About 2 kg of a delivery robot's electronics ride on this part, which stands on four M4 rubber mounts, 10 mm high, at x ±230, y ±108 mm from its centre, between frame tubes whose faces lie at y ±138. M4 screws from below hold the computer (at −190, 0; holes on a 100 square), safety relay (−20, 70; ±35 in x), two contactors (68, 82 and 68, 28; ±16 in y), a resistor (10, 5) and a small relay (−48, 5), both ±10 in x, and the brake chopper (170, 92; ±42, ±15). Two circuit boards stand 8 mm clear on M3 posts, one at 195, −10 (±80 and 0, ±65), the other at 0, −65 (±50, ±35); it is dry in there, lift sills jolt it, and 100 are needed a year.

Everything mounts on one level, so a flat plate does: 574 × 238 mm of 2 mm 5052, cut by laser in one pass with all its holes and no folds. It stays 19 mm clear of the frame tubes on either side.

Stiffness settles the thickness. With 20 N of units and 6 N of its own weight spread over the 460 mm between mounts, the sag is 5 × 26 × 460³ / (384 × 70,000 × 159) = 3 mm. Under the plate the screw heads leave 7.8 mm of the mounts' 10, so even a doubled load in a jolt does not touch.

The units' screws pass 4.5 mm holes from below, which means the tray is filled on the bench and then set on its mounts. The boards' posts are pressed into 4.2 mm holes, so nobody has to hold a nut under a board. Two windows, under the computer and under the larger board, take about 125 g off.

The part in CadQuery (millimetres):

```python
"""Electronics tray."""

import cadquery as cq

CLEAR = {3: 3.4, 4: 4.5, 5: 5.5, 6: 6.6, 8: 9}
CLINCH_HOLE = {3: 4.2, 4: 5.4, 5: 6.4, 6: 8.7}


def pair(x, y):
    return [(-x, y), (x, y)]


def quad(x, y):
    return pair(x, -y) + pair(x, y)


def shifted(points, by):
    return [(x + by[0], y + by[1]) for x, y in points]


TRAY_MOUNTS = quad(230, 108)
TRAY_T = 2
COMPUTER_AT = (-190, 0)
COMPUTER_SCREWS = quad(50, 50)
RELAY_AT = (-20, 70)
RELAY_SCREWS = pair(35, 0)
CONTACTORS = [(68, 82), (68, 28)]
CONTACTOR_SCREWS = [(0, -16), (0, 16)]
RESISTOR_AT, RESISTOR_SCREWS = (10, 5), pair(10, 0)
CHARGER_AT = (-48, 5)
CHARGER_SCREWS = pair(10, 0)
CHOPPER_AT = (170, 92)
CHOPPER_SCREWS = quad(42, 15)
POWER_AT = (195, -10)
POWER_SCREWS = quad(80, 65) + [(0, -65), (0, 65)]
CONTROL_AT = (0, -65)
CONTROL_SCREWS = quad(50, 35)


def rounded_plate(at, w, h, r):
    return (
        cq.Workplane("XY")
        .center(*at)
        .rect(w, h)
        .extrude(TRAY_T)
        .edges("|Z")
        .fillet(r)
    )


TRAY_SCREWS = (shifted(COMPUTER_SCREWS, COMPUTER_AT) + shifted(RELAY_SCREWS, RELAY_AT) + shifted(RESISTOR_SCREWS, RESISTOR_AT)
               + shifted(CHARGER_SCREWS, CHARGER_AT) + shifted(CHOPPER_SCREWS, CHOPPER_AT) + [p for at in CONTACTORS for p in shifted(CONTACTOR_SCREWS, at)])
TRAY_STANDOFFS = shifted(POWER_SCREWS, POWER_AT) + shifted(CONTROL_SCREWS, CONTROL_AT)

result = (
    rounded_plate((0, 0), 574, 238, 10)
    .cut(rounded_plate(COMPUTER_AT, 140, 76, 10))
    .cut(rounded_plate(POWER_AT, 130, 100, 10))
    .faces(">Z")
    .workplane(origin=(0, 0, TRAY_T))
    .pushPoints(TRAY_MOUNTS + TRAY_SCREWS)
    .hole(CLEAR[4])
    .faces(">Z")
    .workplane(origin=(0, 0, TRAY_T))
    .pushPoints(TRAY_STANDOFFS)
    .hole(CLINCH_HOLE[3])
)
```
